Two million times a year, a laboratory needs a clear, single-use container that holds 10 mL of water or solvent with at least 9 mL of gas above it, is heated to 200 C when dry, seals against a crimped 20 x 3 mm septum up to 3.5 bar, and survives three times that pressure. Measured from the lip down, its flange is 19.7 to 20.2 mm across and 3.4 to 3.8 mm high, over a neck of 16.5 mm at most and a bore of 12.5 to 12.8 mm; tool jaws need 4 mm of free height below the flange at 17 mm diameter, and the tools press the lip with 150 N and pull the flange up with 200 N. The lowest point rests 75.5 mm below the lip in a pocket 23 mm across and 30 mm deep, which a robot may approach 3 mm off centre. The glass has no vent: once capped, it is heated only under a pressure-release cap that opens at 2.5 to 3.5 bar.

Heat, solvents and a clear view point to borosilicate 3.3. I hot-form it from 22.5 x 1.2 mm tube and then anneal it: the thin, even wall leaves 20.8 mL to the brim, and hoop stress at 3.5 bar is only 0.35 x 10.65 / 1.2 = 3.1 MPa.

A flat bottom this thin would see 18 MPa, so I use a dome of 13.5 mm radius. With the robot 3 mm off, the pocket's rim meets it on a 39-degree slope and steers it in. A 4 mm heel radius, 2.8 mm inside, keeps the wall even.

The lip is bevelled by 25 degrees, so the septum bears hardest on a narrow crest. A 15.2 mm neck leaves a 2.4 mm ledge for the cap, and its foot, 8.5 mm below the lip, gives the jaws 4.7 mm. The shoulder slopes by 30 degrees and drains when inverted. Every corner is rounded for the rollers, and the bore is straight so that the forming plug draws out.

The model, in OpenSCAD:

```openscad
// Vial. The origin is the lowest point of the bottom, with z up; the lip is at z = HEIGHT.

$fn = 96;

BODY_D = 22.5;
HEIGHT = 75.5;
WALL = 1.2;
FLANGE_D = 20;
FLANGE_H = 3.6;
NECK_D = 15.2;
BORE_D = 12.6;
CREST_D = 15;  // where the bevel begins; the septum seals on the crest inside it
BEVEL_ANGLE = 25;
UNDER_ANGLE = 25;  // the ledge that the cap's skirt is folded under
CREST_R = 1;
FLANGE_R = 0.8;
MOUTH_R = 0.6;
NECK_R = 1.5;
NECK_H = 8.5;  // from the lip to the foot of the neck
SHOULDER_ANGLE = 30;
SHOULDER_R = 3.5;
DOME_R = 13.5;
HEEL_R = 4;

// Height of a cone between two diameters.
function slope(d0, d1, angle) = (d1 - d0) / 2 * tan(angle);

function unit(v) = v / norm(v);

// Points on an arc, both ends included.
function arc(centre, r, from, to) =
    let (n = max(4, ceil(abs(to - from) / 360 * $fn)))
    [for (i = [0:n])
        let (a = from + (to - from) * i / n)
        centre + r * [cos(a), sin(a)]];

// The arc that rounds corner p between its neighbours a and b.
function fillet(a, p, b, r) =
    let (
        u = unit(a - p),
        v = unit(b - p),
        half = acos(u * v) / 2,
        centre = p + unit(u + v) * r / sin(half),
        start = p + u * r / tan(half) - centre,
        from = atan2(start[1], start[0]),
        turn = sign(cross(v, u)) * (180 - 2 * half)
    )
    arc(centre, r, from, from + turn);

// The domed bottom and its heel, from the pole out to the side wall.
function bottom(inset) =
    let (
        x = BODY_D / 2 - HEEL_R,
        drop = sqrt(pow(DOME_R - HEEL_R, 2) - x * x),
        angle = atan2(-drop, x),
        dome = arc([0, DOME_R], DOME_R - inset, -90, angle)
    )
    concat(
        [for (i = [0:len(dome) - 2]) dome[i]],
        arc([x, DOME_R - drop], HEEL_R - inset, angle, 0)
    );

// The wall on one side of the axis: x is the radius, y the height.
module half_section() {
    body = BODY_D / 2;
    room = BODY_D / 2 - WALL;
    neck = NECK_D / 2;
    bore = BORE_D / 2;
    flange = FLANGE_D / 2;
    dome_in = DOME_R - WALL;
    neck_z = HEIGHT - NECK_H;
    flange_z = HEIGHT - FLANGE_H;
    neck_z_in = neck_z - WALL / cos(SHOULDER_ANGLE);

    heel = [body, DOME_R - sqrt(DOME_R * DOME_R - body * body)];
    shoulder = [body, neck_z - slope(NECK_D, BODY_D, SHOULDER_ANGLE)];
    neck_foot = [neck, neck_z];
    neck_top = [neck, flange_z - slope(NECK_D, FLANGE_D, UNDER_ANGLE)];
    flange_foot = [flange, flange_z];
    flange_top = [flange, HEIGHT - slope(CREST_D, FLANGE_D, BEVEL_ANGLE)];
    crest = [CREST_D / 2, HEIGHT];
    mouth = [bore, HEIGHT];
    throat = [bore, neck_z_in + slope(BORE_D, NECK_D, SHOULDER_ANGLE)];
    shoulder_in = [room, neck_z_in - slope(NECK_D, 2 * room, SHOULDER_ANGLE)];
    heel_in = [room, DOME_R - sqrt(dome_in * dome_in - room * room)];

    corners = [
        heel, shoulder, neck_foot, neck_top, flange_foot, flange_top,
        crest, mouth, throat, shoulder_in, heel_in
    ];
    // The inside radii follow the outside ones, so the wall stays even.
    blends = [
        HEEL_R, SHOULDER_R, NECK_R, NECK_R, FLANGE_R, FLANGE_R,
        CREST_R, MOUTH_R, NECK_R + WALL, SHOULDER_R - WALL, HEEL_R - WALL
    ];
    inside = bottom(WALL);

    polygon(concat(
        bottom(0),
        [for (i = [1:len(corners) - 2])
            each fillet(corners[i - 1], corners[i], corners[i + 1], blends[i])],
        [for (i = [len(inside) - 1:-1:0]) inside[i]]
    ));
}

rotate_extrude() half_section();
```
